The door of our panelboard shuts flush in a flat steel trim. At the head and the sill of the opening a cross-piece has to stop the door and close the gap to the shield over the live parts.

- Measure from the opening's edge, toward the opening's middle, and from the trim's back face rearward.
- The shut door's edge is 1.5 mm inside the opening; its back is level with the trim's back.
- The shield is a shallow channel 172 mm wide with an open end, 9.5 mm inside the opening's edge. Its floor lies 44.1 to 45.3 mm behind the trim.
- From the channel's sides, lips run out to 1 mm from each upright, 24 to 25.2 mm behind the trim. At the sill they reach the shield's end; at the head they stop 40 mm inside the opening's edge.
- The front lifts off and the shield stays, so the two must not touch.
- The frame's uprights stand 204 mm apart, face to face.
- With the door open, no finger may get in through the channel's open end.
- The only load is the door being shut by hand.
- Two per panel, 6,000 a year.

The space between door and shield sets this angle. Its deep leg stands 8 mm inside the opening's edge, so the door overlaps it by 8 - 1.5 = 6.5 mm, the bend's radius included, while 1.5 mm stays free to the shield's end. Further in, it would foul the shield when the front is lifted on.

The leg reaches 48 mm back, 2.7 mm past the shield's floor, and so covers the open end of the channel. The other leg runs 15 mm behind the trim, where it is spot welded.

At the head the angle alone doesn't close the gap to the shield. With the lips stopping short as in the brief, a hole of 40 - 8 = 32 mm by 16 mm stays at each corner, between channel and upright, and a finger can pass. So the shield's designer is asked to run the lips on there by 40 - 9.5 = 30.5 mm, to the shield's end, as they do at the sill. This must be done before the panel is made; until then the hole is open. The longer lips leave a slit of 9.5 - 8 = 1.5 mm to the deep leg, too narrow for a finger, and the angle needs no change for it. The model below draws only the angle, not the shield or its lips.

At 203 mm long, the piece leaves 0.5 mm to each upright. It is the same from left to right, so one part serves as head and, turned over, as sill.

Since it only stops a door shut by hand, 1.2 mm steel is enough. It is laser cut and bent once on the brake, which needs no tool of its own, and is powder coated together with the trim.

The model, in CadQuery:

```python
"""End rabbet. Head and sill of the door frame; the deep leg closes the end of the shield's channel.

Drawn as the head. Y = 0 is the trim's back face, and Y runs rearward. Z = 0 is the deep leg's face
toward the opening's middle, 8 mm inside the opening's edge, and Z runs up, away from the middle.
"""

import cadquery as cq

CORNER_GAP = 0.5  # between sheet edges that meet
OPENING_H = 890
RABBET_T, RABBET_LAP = 1.2, 15
RABBET_X = 102
END_RABBET_Z, END_RABBET_DEPTH, END_RABBET_R = 437, 48, 3
END_RABBET_L = 2 * (RABBET_X - CORNER_GAP)

height = OPENING_H / 2 + RABBET_LAP - END_RABBET_Z
outer_r = END_RABBET_R + RABBET_T

rabbet = (
    cq.Workplane("YZ")
    .moveTo(0, height)
    .lineTo(0, outer_r)
    .tangentArcPoint((outer_r, 0), relative=False)
    .lineTo(END_RABBET_DEPTH, 0)
    .lineTo(END_RABBET_DEPTH, RABBET_T)
    .lineTo(outer_r, RABBET_T)
    .tangentArcPoint((RABBET_T, outer_r), relative=False)
    .lineTo(RABBET_T, height)
    .close()
    .extrude(END_RABBET_L / 2, both=True)
)

result = rabbet
```
